- A left hand for a small humanoid that is watched by cameras. It does not grip.
- It carries a 50 g marker when the forearm is raised level in front; the side that faces forward when the arm hangs is then on top.
- Cameras must tell it from the bright metal arm, and see which way it is turned.
- Wrist: a flat end face 49 mm beyond the elbow axis, 28 mm from front to back and 32 across. Two M2.5 threads lie midway from front to back, 4 and 28 mm from the inner edge.
- It should reach 90 to 120 mm past that face.
- In a fall the elbow gives way at 0.8 N m.
- Ten a year, used indoors by students who will bend some.

A fall sets the strength, not the marker. The elbow yields at 0.8 N m, which is 5.1 N at a tip 157 mm from its axis. At the wrist's bend, 35 mm wide and 1.5 thick, this gives 5.1 × 108 / 13.1 = 42 MPa, far below the 193 at which 5052-H32 yields. A harder knock bends the hand, and a new one is cut from the same file.

It is one L-shaped folding: a flange with two screw holes on the wrist, and a blade along the forearm's front. That side is uppermost when the forearm is level, so the marker lies on a flat face. The blade is 43 mm wide and forked by a 9 mm slot. The finger is 22.5 mm wide and 108 long, the thumb 11.5 and 88; the unequal pair shows the cameras how the hand is turned. Gold anodising sets it off from the arm. Tips and slot are rounded.

CAD program (CadQuery, mm):

```python
"""Left hand: a flange at the wrist, a wide finger and a short thumb.

The origin is on the elbow axis, level with the wrist's inner edge and midway from front to back.
With the arm hanging, x points down to the fingertips, y to the back and z outward; the wrist's face is x = 49.
"""

import cadquery as cq

SHEET = 1.5
M2, M25, M3 = 2, 2.5, 3
FREE = {M2: 2.4, M25: 2.9, M3: 3.4}  # clearance holes
CORNER = 2
CASE_L = 56
CASE_NEAR = -14
CASE_FAR = CASE_NEAR + CASE_L
BLOCK_W, BLOCK_H, BLOCK_T = 28, 32, 6
BLOCK_X = (CASE_NEAR - 4, CASE_FAR + 4)
FAR = BLOCK_X[1] + BLOCK_T / 2
FRONT = FAR + SHEET
HALF = BLOCK_W / 2
FACE_Z = (4, 28)
FACE_PAIR = [(0, z) for z in FACE_Z]  # y, z: the wrist's two threads
HAND_L, HAND_IN, HAND_OUT, FINGER_W, THUMB_W, THUMB_L, PALM_L = 108, -4, 39, 22.5, 11.5, 88, 47


def outline(*corners):
    """A polygon in x and z, as deep as the block is wide; a corner (u, v, r) is rounded."""
    shape = (
        cq.Workplane("XZ", origin=(0, HALF, 0))
        .polyline([c[:2] for c in corners])
        .close()
        .extrude(2 * HALF)
    )
    for u, v, r in (c for c in corners if len(c) > 2):
        shape = shape.edges("|Y").edges(cq.selectors.NearestToPointSelector((u, 0, v))).fillet(r)
    return shape


wrist, tip, thumb, fork = FAR + 2 * SHEET + 1, FAR + HAND_L, FAR + THUMB_L, FAR + PALM_L
slot = (HAND_IN + FINGER_W, HAND_OUT - THUMB_W)

# The section of a sheet that is bent square
hand = (
    cq.Workplane("XY", origin=(0, 0, HAND_IN))
    .moveTo(FAR, HALF)
    .lineTo(FAR, 2 * SHEET - HALF)
    .tangentArcPoint((FAR + 2 * SHEET, -HALF), relative=False)
    .lineTo(tip, -HALF)
    .lineTo(tip, SHEET - HALF)
    .lineTo(FAR + 2 * SHEET, SHEET - HALF)
    .tangentArcPoint((FRONT, 2 * SHEET - HALF), relative=False)
    .lineTo(FRONT, HALF)
    .close()
    .extrude(HAND_OUT - HAND_IN)
)
hand = hand.intersect(
    outline(
        (FAR, -SHEET), (wrist, -SHEET), (wrist + 3, HAND_IN, 3), (tip, HAND_IN, 6),
        (tip, slot[0], 6), (fork, slot[0], 4), (fork, slot[1], 4), (thumb, slot[1], 5),
        (thumb, HAND_OUT, 5), (wrist + 5, HAND_OUT, 5), (wrist, BLOCK_H + SHEET), (FAR, BLOCK_H + SHEET),
    )
)
hand = hand.edges("|X").edges(">Y").fillet(CORNER)
hand = hand.cut(
    cq.Workplane("YZ", origin=(FRONT, 0, 0))
    .pushPoints(FACE_PAIR)
    .circle(FREE[M25] / 2)
    .extrude(-SHEET)
)

result = hand
```
